Closing the gears of a steering servo, bolting it to the car and stopping a forced output are this cover's jobs; heights run from the servo's underside, x from its middle. It meets a 40.6x20 mm case at 15.6 (lip 38.54x17.94, 0.9 high, with a 0.6 mm seal cord round it), takes M2 screws from below at (±17.5, ±7.2) with tips at 21.2, and rests at 18 on posts 41 mm apart, with 4.2 mm sleeves on 48.8x10. At x 11.2 turn a 15.9 mm gear (top 21.85), a 2.5 mm stop pin (radius 5.5, top 24.1, ±90° about +x, 350 N) and a 6 mm shaft in a 10x2.5 bearing from 24.4 (310 N), with a 6x0.8 sealing ring above and a horn from 29.2; 13.1 mm wheels turn at x 1.2 (top 24.1) and -6.8 (top 21.85, its 4.1 mm pinion to 24.1), under 1.7 mm long bushes, 3.5 and 3 mm, from 24.2; it is hosed daily, 5,000 a year.

Bearing, bushes and stop must keep their places under load, and the threads will be reopened, so I mill the cover and its 2.5 mm ears in one piece from 6061-T6.

The gear room is a slot of 8.05 mm radius. It clears the largest gear by 0.1 mm and leaves walls of 1.95 mm at the long sides, but only 1.05 mm at the shaft's end and 0.5 mm beside the two screw threads there. Only the tall gears, the stop pin and the bearing's mouth get a deeper recess, to 24.35, so the roof stays thick elsewhere.

The stop pin runs in a groove whose ends let it go 6 to 7° past the travel. About 1.5 x 1.9 mm of the end bears 350 N, so 120 MPa.

The shaft ring is 7.6 mm outside and its seat 7.35 mm, for 15% squeeze. A square edge would cut it on the way in, so a 20° lead-in opens to 7.64 mm with rounded edges. A 9 mm collar round the shaft, up to 28.2, closes the ring's seat from above and stays 1 mm below the horn.

The cord's rebate is 0.46 mm deep. The screw threads are blind, so no water enters there.

The part in CadQuery (millimetres):

```python
"""Gear cover."""

import math
import cadquery as cq

case_l, case_w = 40.6, 20.0  # standard servo bay, 41 x 20
cover_r = 0.8
joint_z = 15.6
top_z = 26.3
edge = 0.3
slope = 4.2  # 45 degree slope at the motor end
ear_l, ear_w, ear_r, ear_blend = 54.2, 18.8, 1.3, 1.7
ear_z0, ear_z1 = 18.0, 20.5
ear_hole_d, ear_slot_w = 4.4, 2.8
ear_holes = [(x * 48.8 / 2, y * 10 / 2) for x in (-1, 1) for y in (-1, 1)]  # standard servo mount, 48.8 x 10
ear_plain_x = 23.2  # the ears' chamfer ends where the cutter's shank nears the wall
panel_r, panel_z, panel_corner_x, panel_tip_x = 8.2, 27.0, -13.2, -15.0
rings = [(13.2, 27.6), (9.0, 28.2)]  # diameter and top of the two steps round the shaft
ring_edge = 0.25
lead_in = 0.2
output_x = 11.2
centre_x = output_x - 10.0  # pin of gears 1 and 3
motor_x = centre_x - 8.0  # the motor, and above it the pin of gear 2
travel = 180
wall = 1.0
register_r = 0.85
register_h = 1.0
land = 0.3
rebate_h = 0.46
screw_x = 17.5
screw_y = 7.2
case_screws = [(x * screw_x, y * screw_y) for x in (-1, 1) for y in (-1, 1)]
case_thread_z, case_drill_z = 22.0, 22.7
deck_z = 15.5
room_r, room_x, room_z, ceiling_z = 8.05, -10.5, 22.2, 24.35  # the room stays inside the register, clear of the gasket's seat
third_room_r, pinion_room_r = 6.9, 3.4
seal_bore_d = 7.35
seal_z = 27.8
lip_bore_d = 6.6
seal_lead_angle, seal_lead_l, seal_lead_r = 20, 0.4, 0.1  # the seat's lead-in for the ring, with both edges rounded as in ISO 3601-2
seal_mouth_d = seal_bore_d + 2 * seal_lead_l * math.tan(math.radians(seal_lead_angle))
stop_d = 2.5
stop_r = 5.5
stop_margin = 5
stop_play = 0.15
bearing_od = 10.0
bearing_w = 2.5
end_play, shoulder_z = 0.1, 24.3  # of the output shaft, and of the gears on their pins
upper_bearing_z = shoulder_z + end_play
seat_d = bearing_od - 0.01
centre_bush_d = 3.5
second_bush_d = 3.0
bush_l = 1.7
bush_seat = 1.5
bush_proud = bush_l - bush_seat
first_w = 1.0
second_w = 1.3
third_w = 2.0
face_gap = 0.25  # between gears that pass over each other; the end play leaves 0.15 of it
first_pinion_w = second_w + 2 * face_gap
third_pinion_w = 3.6
first_z = deck_z + bush_proud
third_z = first_z + first_w + first_pinion_w
third_wheel_z = third_z + third_pinion_w
third_top = third_wheel_z + third_w
bush_seats = [(centre_x, centre_bush_d), (motor_x, second_bush_d)]  # x, diameter
top_bush_z = third_top + end_play


def level(z):
    return cq.Workplane("XY", origin=(0, 0, z))


def rim_at(part, z, d, x):
    """The round edge of diameter d about (x, 0) at height z."""
    centre = cq.Vector(x, 0, z)
    return part.edges("%CIRCLE").filter(
        lambda e: abs(2 * e.radius() - d) < 1e-3 and (e.arcCenter() - centre).Length < 1e-3
    )


def drill_point(d):
    return d / 2 / math.tan(math.radians(59))


def block(length, width, r, z0, z1):
    """A block with rounded upright edges."""
    return level(z0).box(length, width, z1 - z0, centered=(True, True, False)).edges("|Z").fillet(r)


def inset(by, z0, z1):
    """The case's outline at the joints, so far inside its sides."""
    return block(case_l - 2 * by, case_w - 2 * by, register_r + wall - by, z0, z1)


def bore(places, d, z0, z1):
    return level(z0).pushPoints(places).circle(d / 2).extrude(z1 - z0)


def room():
    return (
        level(joint_z)
        .center((room_x + output_x) / 2, 0)
        .slot2D(output_x - room_x + 2 * room_r, 2 * room_r)
        .extrude(room_z - joint_z)
    )


def stop_track():
    """The groove of the stop pin; its ends keep a forced horn from overrunning the potentiometer."""
    half = math.radians(travel / 2 + stop_margin)
    r = stop_d / 2 + stop_play
    c, s = math.cos(half), math.sin(half)
    inner, outer = stop_r - r, stop_r + r
    tip_x, tip_y = stop_r * c - r * s, stop_r * s + r * c
    return (
        cq.Workplane("XY", origin=(output_x, 0, room_z))
        .moveTo(outer * c, -outer * s)
        .threePointArc((outer, 0), (outer * c, outer * s))
        .threePointArc((tip_x, tip_y), (inner * c, inner * s))
        .threePointArc((inner, 0), (inner * c, -inner * s))
        .threePointArc((tip_x, -tip_y), (outer * c, -outer * s))
        .close()
        .extrude(ceiling_z - room_z)
    )


def panel():
    return (
        level(top_z)
        .moveTo(output_x, -panel_r)
        .threePointArc((output_x + panel_r, 0), (output_x, panel_r))
        .lineTo(panel_corner_x, panel_r)
        .threePointArc((panel_tip_x, 0), (panel_corner_x, -panel_r))
        .close()
        .extrude(panel_z - top_z)
    )


def ear_blank():
    """Both ears with the case between them, blended into its corners."""
    return (
        block(ear_l, ear_w, ear_r, ear_z0, ear_z1)
        .union(block(case_l, case_w, cover_r, ear_z0, ear_z1))
        .edges("|Z")
        .filter(lambda e: abs(abs(e.Center().y) - ear_w / 2) < 1e-4 and abs(e.Center().x) < case_l / 2)
        .fillet(ear_blend)
    )


ear_h = ear_z1 - ear_z0
ear_slots = (
    level(ear_z0)
    .pushPoints([(x + math.copysign(ear_hole_d / 2, x), y) for x, y in ear_holes])
    .rect(ear_hole_d, ear_slot_w)
    .extrude(ear_h)
)
ear_plain = (
    ear_blank()
    .intersect(level(ear_z0).rect(2 * ear_plain_x, case_w).extrude(ear_h))
    .cut(level(ear_z0).rect(ear_l, ear_w - 4 * edge).extrude(ear_h))
)
ears = (
    ear_blank()
    .cut(bore(ear_holes, ear_hole_d, ear_z0, ear_z1))
    .cut(ear_slots)
    .faces(">Z")
    .edges()
    .chamfer(edge)
    .union(ear_plain)
)

bend_x = slope - case_l / 2
motor_end = (
    cq.Workplane("XZ")
    .polyline([
        (bend_x + slope, top_z + slope),
        (bend_x - 2 * slope, top_z - 2 * slope),
        (bend_x - 2 * slope, top_z + slope),
    ])
    .close()
    .extrude(case_w, both=True)
)
cover = (
    block(case_l, case_w, cover_r, joint_z, top_z)
    .cut(motor_end)
    .edges()
    .filter(lambda e: e.BoundingBox().zmin > ear_z1 and (e.Center() - cq.Vector(bend_x, 0, top_z)).Length > 0.1)
    .chamfer(edge)
    .union(ears)
    .union(panel())
    .faces(">Z")
    .edges()
    .chamfer(ring_edge)
)
shaft = [(output_x, 0)]
for d, z in rings:
    cover = cover.union(bore(shaft, d, top_z, z)).faces(">Z").edges().chamfer(ring_edge)

# Joint and gear room
cover = (
    cover.cut(inset(land, joint_z, joint_z + rebate_h))
    .cut(inset(wall, joint_z, joint_z + register_h))
    .cut(room())
    # The recess for gear 3 and the pinion of gear 2
    .cut(bore([(centre_x, 0)], 2 * third_room_r, room_z, ceiling_z))
    .cut(bore([(motor_x, 0)], 2 * pinion_room_r, room_z, ceiling_z))
    .cut(stop_track())
)

# Seats of the upper bearing, the shaft seal and the bushes
seat_z = upper_bearing_z + bearing_w
seal_lead = cq.Solid.makeCone(seal_mouth_d / 2, seal_bore_d / 2, seal_lead_l, pnt=cq.Vector(output_x, 0, seat_z))
cover = (
    cover.cut(bore(shaft, seat_d, room_z, seat_z))
    .cut(bore(shaft, seal_bore_d, room_z, seal_z))
    .cut(seal_lead)
)
seal_edges = [
    *rim_at(cover, seat_z, seal_mouth_d, output_x).vals(),
    *rim_at(cover, seat_z + seal_lead_l, seal_bore_d, output_x).vals(),
]
cover = (
    cover.newObject(seal_edges)
    .fillet(seal_lead_r)
    .cut(bore(shaft, lip_bore_d, room_z, rings[-1][1]))
    .cut(bore(shaft, bearing_od + 2 * lead_in, room_z, ceiling_z))
)
cover = rim_at(cover, ceiling_z, seat_d, output_x).chamfer(lead_in - 0.05)
for x, d in bush_seats:
    cover = cover.cut(bore([(x, 0)], d, ceiling_z, top_bush_z + bush_l))
    cover = rim_at(cover, ceiling_z, d, x).chamfer(lead_in / 2)

# M2 threads of the case screws
drill_tips = level(case_drill_z).pushPoints(case_screws).eachpoint(cq.Solid.makeCone(0.8, 0, drill_point(1.6)))
cover = (
    cover.cut(bore(case_screws, 2.0, joint_z, case_thread_z))
    .cut(bore(case_screws, 1.6, joint_z, case_drill_z))
    .cut(drill_tips)
)

result = cover
```
